Two small cam levers on a prosthetic wrist each need a hinge pin that the workshop can take out again, which makes 80 a year. The pin crosses a printed plastic housing 20.5 mm wide overall, through 5 mm holes in two 5 mm cheeks with the lever between them; one cheek has a recess 8.4 mm across and 1.2 mm deep on its outside, the other is open on its face, and the printed width can vary by a few tenths. The lever puts 170 N on the middle of the pin and turns 100 degrees at each tool change, in sweat and rain.

Strength hardly matters: 170 N in double shear on a 4.95 mm pin is 4.4 MPa. What counts is that it turns freely, resists rust and comes out for service.

It is turned from 303 stainless bar in one chucking. An 8 mm head, 1.2 mm thick, lies flush in the recess when pushed home, so that end hardly catches on clothing. The other end has a 4 mm groove, 0.75 mm wide, for a standard E-clip, which needs no thread and comes off with a small screwdriver.

From head to groove is 19.8 mm, while the housing takes up 19.3 mm. The 0.5 mm of end play lets the clip go on even if the print comes out wide. It also lets the head slide out until it stands about 0.5 mm proud of the cheek. The groove lies outside the cheeks, so the loaded length keeps its full diameter. A 0.5 mm chamfer leads the pin in.

CAD program (CadQuery, mm):

```python
"""Pivot pin."""

import cadquery as cq

CHEEK_T = 5
SLOT_PLAY = 0.25
PIVOT_D = 5
LEVER_T = 10
SLOT_W = LEVER_T + 2 * SLOT_PLAY
BLOCK_W = SLOT_W + 2 * CHEEK_T
PIVOT_PLAY, PIVOT_HEAD_D, PIVOT_HEAD_T, PIVOT_END = 0.05, 8, 1.2, 1.5
PIVOT_FLOAT = 0.5  # end play, so that the clip goes on whatever the width as printed
PIVOT_GRIP = BLOCK_W - PIVOT_HEAD_T + PIVOT_FLOAT
ECLIP_GROOVE_D, ECLIP_GROOVE_W = 4, 0.75  # DIN 6799 4
LEAD_IN = 0.5


def turned(points):
    """A round piece: the half section (r, z) revolved about Z."""
    return cq.Workplane("XZ").polyline(points).close().revolve(360, (0, 0), (0, 1))


r, groove, head = (PIVOT_D - PIVOT_PLAY) / 2, ECLIP_GROOVE_D / 2, PIVOT_HEAD_D / 2
land, end = PIVOT_GRIP + ECLIP_GROOVE_W, PIVOT_GRIP + ECLIP_GROOVE_W + PIVOT_END
pin = turned([(0, -PIVOT_HEAD_T), (head, -PIVOT_HEAD_T), (head, 0), (r, 0), (r, PIVOT_GRIP), (groove, PIVOT_GRIP), (groove, land), (r, land),
              (r, end - LEAD_IN), (r - LEAD_IN, end), (0, end)])

result = pin
```
